- Holds an elastic bumper that ends the travel of a slide. One design serves seven places in a wafer load port, so 2,100 are needed a year.
- Datum: the flat face that the block is screwed to. At six places it also carries the slide's rail. At the seventh the rail is on the plate's other side, and the flat side of a cylinder meets the whole bumper.
- The moving edges lie 16 to 24 mm above that face on one slide, and 16 to 21 mm on another.
- The rail is 15 mm wide and 10 mm high. At the tightest place it ends 8 mm beyond the moving edge's last position, in line with the bumper.
- The carriages on that rail reach up to 5 mm past the moving edge, under the bumper. Their ends stand 15.5 mm above the face.
- Bumper, bought: Ø10, 10 mm long, with an M4 stud 8 mm long.
- Some places set where a door comes to rest, and need about 0.7 mm of adjustment each way.
- Worst load: 187 N against one bumper.
- Clean, dry surroundings.

The bumper has to reach over the rail's end, so this is a post on a low foot, milled from 6061-T6.

The bumper's thread sits 21.5 mm up. A Ø10 bumper there covers 7.5 mm of the thicker edge and 4.5 mm of the thinner one, and clears the rail by 6.5 mm and the carriages' ends by 1 mm, so it can't sit much lower. The block is 10 mm long, enough for the 8 mm stud, and starts 2 mm past the rail.

Two M4 screws hold the foot, one on each side of the post. Their slots give 0.75 mm each way. With the slots at their end, the block tips about its rear edge, 4.25 mm from the screws: 187 × 21.5 / 4.25 = 946 N, or 473 N a screw. The post, 10 × 11 mm, sees 14 MPa just above the 8 mm foot.

CAD program (OpenSCAD, mm):

```openscad
// Stop block.

$fn = 96;

CLEAR = 4.5;  // M4
BUMPER_M = 4;
STOP_W = 27;
STOP_L = 10;
STOP_H = 27;
STOP_EAR = 8;
STOP_POST = 11;
STOP_AXIS = 21.5;
STOP_HOLES = 19;
STOP_SET = 0.75;  // a stop block slides this far each way in its slots
eps = 0.01;

module slot() {
    hull()
        for (x = [-STOP_SET, STOP_SET])
            translate([x, 0])
                circle(d = CLEAR);
}

difference() {
    union() {
        linear_extrude(STOP_EAR)
            difference() {
                square([STOP_L, STOP_W], center = true);
                for (y = [-STOP_HOLES / 2, STOP_HOLES / 2])
                    translate([0, y])
                        slot();
            }
        translate([-STOP_L / 2, -STOP_POST / 2, 0])
            cube([STOP_L, STOP_POST, STOP_H]);
    }
    translate([0, 0, STOP_AXIS])
        rotate([0, 90, 0])
            cylinder(d = BUMPER_M, h = STOP_L + 2 * eps, center = true);
}
```
